- The body of a camera head on a robot's boom. It tilts, and carries the drive that pans the camera. 50 a year.
- Datum: the tilt axis, where it meets the mounting face. x forward, y up, z into the housing.
- Tilt output: four M3 threads on a 21 mm circle round a 12 mm cable bore.
- Pan actuator: 44 mm across, 24 mm long, axis upright at x -22, z 26. It is fitted from inside, with four M3 on a 38 mm circle. Its 27.8 mm output points up and carries an O-ring 25 × 1.5 in a groove of 25.5 mm root, 0.5 to 2.5 mm above its face. It ends 7 mm above that face, where the camera's post, 48 mm across, turns with it.
- Below: a bumper, 44 mm across, is glued on at x -34, z 24.5.
- Room: x -70 to 30, y -60 to 60, z 0 to 55.
- Load: a 1 kg camera at 3 g, 0.1 m above the top.
- Cable slack lies inside. IP66.

The actuator goes in from inside and then moves up into its bore, so one whole side must open. That makes the housing a tub, 87 × 105 mm and 48 mm deep, with a screwed lid. The actuator spans z 4 to 48, which leaves 1 mm over the 3 mm floor. The space below it takes the cable slack.

The top wall is 3.5 mm thick, so the O-ring runs fully inside it. The post turns 3.5 mm above the wall, clear of M3 button heads, which are 1.65 mm high. A 28 mm bore squeezes the 1.49 mm cord into 1.25 mm, or 16 %. Since the ring stands about 28.5 mm across, the inner mouth opens to 28.7 mm over a 20° cone. A dovetail cutter reaches this through the bore. The faces of both drives meet the housing on flange sealant, which also shuts their screw holes.

I mill it from aluminium plate, with 8.5 mm corners inside. Four M3 lands stand 1 mm above the rim, so the lid meets metal while its gasket is squeezed. The camera's 3 N m is a small load for these walls.

The part in CadQuery (millimetres):

```python
"""Pan housing."""

from math import acos, cos, degrees, radians, sin, tan
import cadquery as cq

PITCH = {3: 0.5, 4: 0.7, 5: 0.8, 6: 1, 8: 1.25, 10: 1.5, 12: 1.75, 16: 2}
CLEARANCE = {3: 3.4, 4: 4.5, 5: 5.5, 6: 6.6, 8: 9, 10: 11}
SEAL_GAP = 1
LAND = {3: 4.8, 4: 6.5, 8: 14}
CORNER = 8.5  # inside corners of milled pockets
WALL = 3.5
SKIN = 3
BOSS = 5.5
ACTUATOR_CIRCLE = 38
ACTUATOR_OUT = 28
ACTUATOR_OUT_CIRCLE = 21
ACTUATOR_BORE = 12
SEAL_LEAD_L, SEAL_LEAD_ANGLE, SEAL_LEAD_R = 1, 20, 1  # ISO 3601-2 lead-in of the bore that the pan output's O-ring enters
PAN_BOX = (-62, -51, 25, 54)
PAN_TUB = 49
PAN_X = -22
PAN_DEPTH = 26
PAN_LID_SCREWS = [(-57, -46), (20, -46), (20, 49), (-57, 49)]  # counterclockwise


def polar(r, angle, centre=(0, 0)):
    return centre[0] + r * cos(radians(angle)), centre[1] + r * sin(radians(angle))


def room():
    """The pocket inside the wall, clear of screw bosses, with corners that the cutter reaches."""
    r = BOSS + CORNER
    swing = degrees(acos((PAN_BOX[0] + WALL + CORNER - PAN_LID_SCREWS[0][0]) / r))
    path = cq.Workplane("XY", origin=(0, 0, SKIN))
    for k, screw in enumerate(PAN_LID_SCREWS):
        start = polar(r, 90 * k + swing, screw)
        path = path.lineTo(*start) if k else path.moveTo(*start)
        path = path.threePointArc(polar(r, 90 * k + 45, screw), polar(r, 90 * k + 90 - swing, screw))
    return path.close().offset2D(CORNER).extrude(PAN_TUB - SKIN)


def seal_bore(d, depth):
    """A bore that a shaft's O-ring enters from inside the wall, over a shallow cone that blends into it."""
    lead = d / 2 + SEAL_LEAD_L * tan(radians(SEAL_LEAD_ANGLE))
    return (
        cq.Workplane("XY", origin=(PAN_X, PAN_BOX[3] - depth, PAN_DEPTH))
        .polyline([(0, 0), (lead, 0), (d / 2, SEAL_LEAD_L), (d / 2, depth), (0, depth)])
        .close()
        .revolve(360, (0, 0), (0, 1))
        .edges("%CIRCLE")
        .edges(">>Y[1]")
        .fillet(SEAL_LEAD_R)
    )


x0, y0, x1, y1 = PAN_BOX
bottom = cq.Workplane("XY")
outside = cq.Workplane("XZ", origin=(PAN_X, y1, PAN_DEPTH))
top = cq.Workplane("XY", origin=(0, 0, PAN_TUB))

part = (
    cq.Workplane("XY", origin=((x0 + x1) / 2, (y0 + y1) / 2, 0))
    .box(x1 - x0, y1 - y0, PAN_TUB - SEAL_GAP, centered=(True, True, False))
    .edges("|Z")
    .fillet(4)
    .faces("<Z")
    .chamfer(1.5)
    .cut(room())
)

part = (
    part.copyWorkplane(bottom)
    .circle(ACTUATOR_BORE / 2)
    .cutBlind(SKIN)
    .copyWorkplane(bottom)
    .polarArray(ACTUATOR_OUT_CIRCLE / 2, 45, 360, 4)
    .circle(CLEARANCE[3] / 2)
    .cutBlind(SKIN)
)

part = (
    part.cut(seal_bore(ACTUATOR_OUT, WALL))
    .copyWorkplane(outside)
    .polarArray(ACTUATOR_CIRCLE / 2, 45, 360, 4)
    .circle(CLEARANCE[3] / 2)
    .cutBlind(WALL)
)

# Blind threads in lands that stand through the gasket, so that the screws clamp on metal,
# with the tap drill three pitches deeper.
part = (
    part.copyWorkplane(top)
    .pushPoints(PAN_LID_SCREWS)
    .circle(LAND[3] / 2)
    .extrude(-SEAL_GAP)
    .copyWorkplane(top)
    .pushPoints(PAN_LID_SCREWS)
    .circle(3 / 2)
    .cutBlind(-7)
    .copyWorkplane(top)
    .pushPoints(PAN_LID_SCREWS)
    .circle((3 - PITCH[3]) / 2)
    .cutBlind(-(7 + 3 * PITCH[3]))
)

result = part
```
